A robot carries totes in a welded tray, 860 × 780 mm outside. This is the wall across the front, used again at the rear. Heights are above the deck, in mm.

- Side walls of the same section meet it at both corners.
- A 3 mm floor sheet lies inside, with its top at 49. Its edge needs support all along.
- Two box bearers under the sheet, 150 either side of the middle, end against this wall's support. Together they bring it up to 500 N.
- The tray stands on tubular feet, 20 across, whose tops are at 42. One is under this wall, 18 in from its outer face and 356 from the middle, on the robot's left; the rear wall is the same, turned half round with its foot. An M8 bolt comes down through it.
- The totes must not slide off when the robot brakes at 2 m/s², and hands must get over the side walls to their grips.
- 200 a year; visible, and painted after welding.

Wall, floor support and foot seat run the whole length, so one extruded section in 6063 does all three, and the side walls use it too. At this number a die costs less than folding and welding each wall.

The web is 3 thick and stands from 26 to 80. That leaves 31 above the floor sheet, enough to stop a tote's base and low enough to reach over. A 4 mm ledge, with its underside at 42, sits on the foot and reaches 42 in from the web. It carries the sheet's edge and gives the bearers a face to be welded to. Small lips edge the web above and below.

Both ends are mitred at 45°, so the section closes round the corners. One 10 mm hole passes the foot's bolt.

The wall rests on its foot at one end and on the side wall's corner at the other. With 250 N from each bearer that corner takes 239 N, 240 from the nearer bearer: 57,000 N mm. The section gives 31 MPa, low enough even beside welds.

CAD program (CadQuery, mm):

```python
"""Tray end. y points forward from the front wall's outer face; z counts from the warehouse floor, 278 below the deck."""

import cadquery as cq

TRAY, TRAY_Z, TRAY_FLOOR_Z, TRAY_T, TRAY_LEDGE = (860, 780), (304, 358), 324, 3, (48, 4)
POST_X = (416, -340)
FOOT_BORE = 10
FOOT_Y = 356
FOOT_PLACES = [(x, FOOT_Y) for x in (POST_X[0] - 4, POST_X[1])]

SIDE = cq.Plane(origin=(0, 0, 0), xDir=(0, -1, 0), normal=(-1, 0, 0))
TRAY_WALL = [(0, TRAY_Z[0]), (2 * TRAY_T, TRAY_Z[0]), (2 * TRAY_T, TRAY_FLOOR_Z - TRAY_LEDGE[1]), (TRAY_LEDGE[0], TRAY_FLOOR_Z - TRAY_LEDGE[1]),
             (TRAY_LEDGE[0], TRAY_FLOOR_Z), (2 * TRAY_T, TRAY_FLOOR_Z), (2 * TRAY_T, TRAY_Z[1]), (0, TRAY_Z[1]), (0, TRAY_Z[1] - TRAY_T),
             (TRAY_T, TRAY_Z[1] - TRAY_T), (TRAY_T, TRAY_Z[0] + TRAY_T), (0, TRAY_Z[0] + TRAY_T)]
END_FOOT_HOLE = (-FOOT_Y, FOOT_PLACES[0][0] - TRAY[0] / 2)


def tray_wall(length):
    """A mitred length of the tray's profile, along x with its lips on y = 0."""
    mitre = (
        cq.Workplane("XY")
        .polyline([(-length / 2 - 1, 1), (length / 2 + 1, 1), (0, -length / 2)])
        .close()
        .extrude(TRAY_Z[1] + 1)
    )
    return cq.Workplane(SIDE).polyline(TRAY_WALL).close().extrude(length / 2, both=True).intersect(mitre)


foot_hole = cq.Workplane("XY").moveTo(*END_FOOT_HOLE).circle(FOOT_BORE / 2).extrude(TRAY_Z[1] + 1)

result = tray_wall(TRAY[1]).cut(foot_hole)
```
